Two angular contact bearings take a ball screw's thrust inside a motor's aluminium front cap. This part draws their outer rings together and holds them there.

Datum: the rear face of the pair, on the axis.
- The outer rings are 17 mm across. The inner rings, up to 9.9 mm across, turn and must not be touched.
- Behind the pair, the cap has an M18 x 0.75 thread, from 1.2 mm behind the datum to 7.6 mm. The bearings go in through it. Between thread and seat, a relief of 18.3 mm runs to 0.3 mm ahead of the datum, so the pair stands proud of its seat.
- An 8.4 mm spacer turns on the shaft behind the pair. At 5.4 mm it ends at a lock nut 11.5 mm across its corners, which turns too.
- The part is fitted from behind, before the shaft goes in.
- Thrust 565 N at worst, plus 50 N of preload; the bearings must stay square.
- 1,500 a year.

It has to push evenly on the outer rings and leave the middle free, so it is a threaded ring. I turn it from 11SMnPb30 bar, with the clamping face cut square to the thread, and blacken it.

The length of 5 mm keeps it 0.4 mm ahead of the turning lock nut. About 3.3 mm of full thread engages. At 615 N, over half the thread's cylinder, that is 615 / (π x 18 x 3.3 / 2) = 6.6 MPa, which is low even for the aluminium cap.

With no shaft in the way yet, a key can use the whole bore. A hexagon of 12 mm across flats is broached through a 12.2 mm hole, and this opening clears the inner rings by more than 1 mm. At the hexagon's corners, about 2 mm remains to the thread's crest. Chamfers of 0.5 mm start the thread. Thread lock keeps the ring from working loose, which would let the preload go.

CAD program (FreeCAD, mm):

```python
"""Bearing ring. Draws the thrust pair's outer rings together, which sets their preload; a hexagon key of 12 turns it."""

import math

import FreeCAD as App
import Part
from FreeCAD import Vector

RING_D = 18
RING_L = 5
RING_EDGE = 0.5
RING_HEX, RING_PILOT = 12, 12.2

ring = Part.makeCylinder(RING_D / 2, RING_L, Vector(0, 0, -RING_L))
ring = ring.makeChamfer(RING_EDGE, [e for e in ring.Edges if isinstance(e.Curve, Part.Circle)])

pilot = Part.makeCylinder(RING_PILOT / 2, RING_L, Vector(0, 0, -RING_L))
corner_r = RING_HEX / 2 / math.cos(math.pi / 6)
corners = [
    Vector(corner_r * math.cos(i * math.pi / 3), corner_r * math.sin(i * math.pi / 3), -RING_L)
    for i in range(6)
]
hexagon = Part.Face(Part.makePolygon(corners + corners[:1])).extrude(Vector(0, 0, RING_L))

result = ring.cut(hexagon).cut(pilot)
Part.show(result)
```
